Design the base of a small steering servo. It closes the electrical side, supports the circuit board and clamps the lead. All sizes are in mm, with X from the middle of the case and Z up from the base's outer face.

The housing above is 22.8 x 12 and meets the cover at Z 5.3. Three lips hang 0.6 below that joint, each 0.48 thick: two 9 long at X -3.5, Y ±5.24, and one 5 long at X 10.64. The board is 20.4 x 9.7, with its underside at Z 3.0, corners cut to a 1.6 radius round the screws, and parts up to 1.8 tall below. The motor's body, 10 across and 8 over its flats, reaches down to Z 3.8 at X 6.09.

Four 1 mm screws enter from below at X ±10.1, Y ±4.7; their heads, 1.8 x 0.5, may not stand proud. The lead, 3 x 1, leaves at the -X end at Z 5.3 and must take a 10 N tug. Volume: 500,000 a year. Walls under 1 mm need a free-flowing resin.

The motor sets the walls: with 0.15 mm of play round its 10 mm can, 0.85 mm is left at the sides. PA6-GF30 fills that and stays stiff under the screw heads, so the cover is an injection moulding.

The floor is 0.9 mm thick, which leaves 2.1 mm under the board for its parts. Round each screw the boss widens to about 4.3 mm below Z 2.85. That makes a ledge under each corner of the board, with 0.15 mm of play so that closing the case doesn't bend it.

Corner recesses 0.6 mm deep sink the 0.5 mm heads. The rebates give the lips 0.06 mm a side.

Half of the lead's opening is in this rim. Its rib, with a matching one above, narrows 1 mm to 0.75 mm and bites into the insulation. The tug remains to be tested.

The gate sits in a 0.2 mm dimple in the middle of the base, so its scar can't make the servo rock.

The part in FreeCAD (millimetres):

```python
"""Bottom cover."""

import math
import FreeCAD as App
import Part
from FreeCAD import Vector

LENGTH, WIDTH, CORNER_R = 22.8, 12, 0.8
LOW_SEAM = 5.3
TOP_SEAM = 16
DRAFT = 0.5
EDGE_R = 0.25
DIMPLE_D = 2.2
DIMPLE_DEPTH = 0.2
RECESS, RECESS_DEPTH = 2.3, 0.6
STAGE_CENTRES = [5.6, 6, 6, 6]
CENTRE_PLAY = 0.02
OUTPUT_X = -5.55
PIN_X = OUTPUT_X + STAGE_CENTRES[3] + CENTRE_PLAY
MOTOR_X = PIN_X + STAGE_CENTRES[0] + CENTRE_PLAY
PASSING = 0.2
ROOT_R = 0.25
WALL, FLOOR, THIN_WALL, FIT = 1, 0.9, 0.8, 0.04
ROOM_L, ROOM_W = LENGTH - 2 * WALL, WIDTH - 2 * WALL
SPIGOT_H = 0.6
DECK = TOP_SEAM + SPIGOT_H
MOTOR_FACE = DECK - THIN_WALL
POCKET_PLAY = 0.3
LEDGE_PLAY = 0.15
BRIDGE_W = 1
LIP_T, LIP_H, LIP_X, LIP_L, END_LIP_L, LIP_PLAY = 0.48, 0.6, -3.5, 9, 5, 0.06
LOW_BOSS_D = 2.9
LEDGE_D = 4.2
PINCH, PINCH_L = 0.25, 0.4
SCREW_INSET = 1.3
CLEAR_D = 1.15
SCREWS = [(i * (LENGTH / 2 - SCREW_INSET), j * (WIDTH / 2 - SCREW_INSET)) for i in (-1, 1) for j in (-1, 1)]
MOTOR_D = 10
MOTOR_FLATS = 8
MOTOR_L = 12
BOARD_T = 0.8
BOARD_TOP = MOTOR_FACE - MOTOR_L
WIRE_D = 1


def lean(depth, angle=DRAFT):
    """How far a drafted wall moves inward over a depth."""
    return depth * math.tan(math.radians(angle))


def edges_at(part, z):
    return [e for e in part.Edges if all(abs(v.Z - z) < 1e-3 for v in e.Vertexes)]


def drafted(outline, z0, z1, angle=DRAFT, end_r=0.0):
    """A prism of the outline from z0 to z1, whose walls lean inward toward z1, where its edges may be rounded.

    outline(inset, z) gives the wire at height z, moved inward by inset.
    """
    prism = Part.makeLoft([outline(0, z0), outline(lean(abs(z1 - z0), angle), z1)], True, True)
    if end_r:
        prism = prism.makeFillet(end_r, edges_at(prism, z1))
    return prism


def rectangle(x, y, length, width, inset, z):
    """A rectangle centred on x, y."""
    a, b = length / 2 - inset, width / 2 - inset
    corners = [Vector(x + i * a, y + j * b, z) for i, j in ((-1, -1), (1, -1), (1, 1), (-1, 1))]
    return Part.makePolygon(corners + corners[:1])


def rounded_rectangle(x, y, length, width, corner_r, inset, z):
    """A rectangle centred on x, y with round corners."""
    a, b, r = length / 2 - corner_r, width / 2 - corner_r, corner_r - inset
    left, right, front, back = x - a, x + a, y - b, y + b
    axis = Vector(0, 0, 1)
    return Part.Wire([
        Part.makeCircle(r, Vector(right, back, z), axis, 0, 90),
        Part.makeLine(Vector(right, back + r, z), Vector(left, back + r, z)),
        Part.makeCircle(r, Vector(left, back, z), axis, 90, 180),
        Part.makeLine(Vector(left - r, back, z), Vector(left - r, front, z)),
        Part.makeCircle(r, Vector(left, front, z), axis, 180, 270),
        Part.makeLine(Vector(left, front - r, z), Vector(right, front - r, z)),
        Part.makeCircle(r, Vector(right, front, z), axis, 270, 360),
        Part.makeLine(Vector(right + r, front, z), Vector(right + r, back, z)),
    ])


def room_outline(boss_d, shrink, inset, z):
    """The case's inside, between the four screw bosses."""
    fillet_r = 0.3
    x, y = ROOM_L / 2 - shrink, ROOM_W / 2 - shrink
    boss_r = boss_d / 2 + shrink
    boss = Vector(SCREWS[3][0], SCREWS[3][1], 0)
    reach = boss_r + fillet_r
    # Centres of the fillets between a boss and the two walls beside it
    c1 = Vector(x - fillet_r, boss.y - math.sqrt(reach**2 - (boss.x - x + fillet_r) ** 2), 0)
    c2 = Vector(boss.x - math.sqrt(reach**2 - (boss.y - y + fillet_r) ** 2), y - fillet_r, 0)
    u1, u2 = (boss - c1).normalize(), (boss - c2).normalize()
    along_x, along_y = Vector(1, 0, 0), Vector(0, 1, 0)
    r = fillet_r - inset
    corner = [
        c1 + along_x * r,
        c1 + (along_x + u1).normalize() * r,
        c1 + u1 * r,
        boss - (u1 + u2).normalize() * (boss_r + inset),
        c2 + u2 * r,
        c2 + (along_y + u2).normalize() * r,
        c2 + along_y * r,
    ]
    corners = []
    for i, j in ((1, 1), (-1, 1), (-1, -1), (1, -1)):
        points = [Vector(i * p.x, j * p.y, z) for p in corner]
        corners.append(points if i * j > 0 else points[::-1])
    edges = []
    for k, p in enumerate(corners):
        edges += [Part.Arc(p[n], p[n + 1], p[n + 2]).toShape() for n in (0, 2, 4)]
        edges.append(Part.makeLine(p[6], corners[(k + 1) % 4][0]))
    return Part.Wire(edges)


def motor_pocket(mouth, end):
    """The motor's pocket, which narrows from its mouth to its end."""
    depth = mouth - end
    r = (MOTOR_D + POCKET_PLAY) / 2
    flats = MOTOR_FLATS + POCKET_PLAY
    can = Part.makeCone(r - lean(depth), r, depth, Vector(MOTOR_X, 0, end))
    return can.common(Part.makeBox(flats, 2 * MOTOR_D, depth, Vector(MOTOR_X - flats / 2, -MOTOR_D, end)))


def lips(grow, mouth, end):
    """The three lips by which the middle case enters the bottom cover; grown, their rebates."""
    places = [(LIP_X, j * (ROOM_W + LIP_T) / 2, LIP_L, LIP_T) for j in (-1, 1)]
    places.append(((ROOM_L + LIP_T) / 2, 0, LIP_T, END_LIP_L))
    return [
        drafted(lambda inset, z: rectangle(x, y, length + 2 * grow, width + 2 * grow, inset, z), mouth, end)
        for x, y, length, width in places
    ]


def screw_hole(x, y, mouth, end):
    """A case screw's clearance hole, which narrows from its mouth to its end."""
    depth = mouth - end
    return Part.makeCone(CLEAR_D / 2, CLEAR_D / 2 + lean(depth), depth, Vector(x, y, end))


def bridges(mouth, end):
    """Two slots that open the motor's pocket into the screw holes beside it, where the wall would be too thin to mould."""
    a = BRIDGE_W / 2
    b = a - lean(mouth - end)
    section = [Vector(0, -a, mouth), Vector(0, a, mouth), Vector(0, b, end), Vector(0, -b, end)]
    slot = Part.Face(Part.makePolygon(section + section[:1])).extrude(Vector(-2 * CLEAR_D, 0, 0))
    slots = []
    for x, y in SCREWS[2:]:
        turn = App.Rotation(Vector(0, 0, 1), math.degrees(math.atan2(y, x - MOTOR_X)))
        slots.append(slot.transformed(App.Placement(Vector(x, y, 0), turn).toMatrix()))
    return slots


def lead_way():
    """The opening that pinches the flat lead, half in the middle case and half in the bottom cover."""
    x = -LENGTH / 2 - 0.5
    r = WIRE_D / 2
    a = (3 * WIRE_D + 0.1) / 2 - r
    low, high = LOW_SEAM - r, LOW_SEAM + r
    slot = Part.Wire([
        Part.makeLine(Vector(x, -a, low), Vector(x, a, low)),
        Part.Arc(Vector(x, a, low), Vector(x, a + r, LOW_SEAM), Vector(x, a, high)).toShape(),
        Part.makeLine(Vector(x, a, high), Vector(x, -a, high)),
        Part.Arc(Vector(x, -a, high), Vector(x, -a - r, LOW_SEAM), Vector(x, -a, low)).toShape(),
    ])
    way = Part.Face(slot).extrude(Vector(WALL + 0.6, 0, 0))
    # A rib on each half bites into the insulation
    for k in (-1, 1):
        z = LOW_SEAM + k * (WIRE_D - PINCH / 2)
        corner = Vector((WALL - LENGTH) / 2 - PINCH_L / 2, -WIDTH / 2, z - WIRE_D / 2)
        way = way.cut(Part.makeBox(PINCH_L, WIDTH, WIRE_D, corner))
    return way


def bottom_cover_skin():
    skin = drafted(
        lambda inset, z: rounded_rectangle(0, 0, LENGTH, WIDTH, CORNER_R, inset, z), LOW_SEAM, 0, end_r=EDGE_R
    )
    # The corners are sunk for the screws' heads
    for i in (-1, 1):
        for j in (-1, 1):
            recess = drafted(
                lambda inset, z: rounded_rectangle(
                    i * LENGTH / 2, j * WIDTH / 2, 2 * RECESS, 2 * RECESS, RECESS - SCREW_INSET, inset, z
                ),
                0,
                RECESS_DEPTH,
                3,
            )
            skin = skin.cut(recess)
    # The gate is sunk in a dimple
    return skin.cut(Part.makeCone(DIMPLE_D / 2, DIMPLE_D / 2 - DIMPLE_DEPTH, DIMPLE_DEPTH))


ledge = BOARD_TOP - BOARD_T - LEDGE_PLAY
room = drafted(lambda inset, z: room_outline(LOW_BOSS_D, 0, inset, z), LOW_SEAM, ledge)
# Below the board the bosses widen to ledges
low_room = drafted(lambda inset, z: room_outline(LEDGE_D, FIT, inset, z), ledge, FLOOR, end_r=ROOT_R)
room = room.multiFuse(
    [low_room, motor_pocket(LOW_SEAM, ledge)]
    + bridges(LOW_SEAM, ledge)
    + lips(LIP_PLAY, LOW_SEAM, LOW_SEAM - LIP_H - PASSING)
).removeSplitter()

cover = bottom_cover_skin().cut(room).cut(lead_way())
for x, y in SCREWS:
    cover = cover.cut(screw_hole(x, y, LOW_SEAM, RECESS_DEPTH))

result = cover.removeSplitter()
Part.show(result)
```
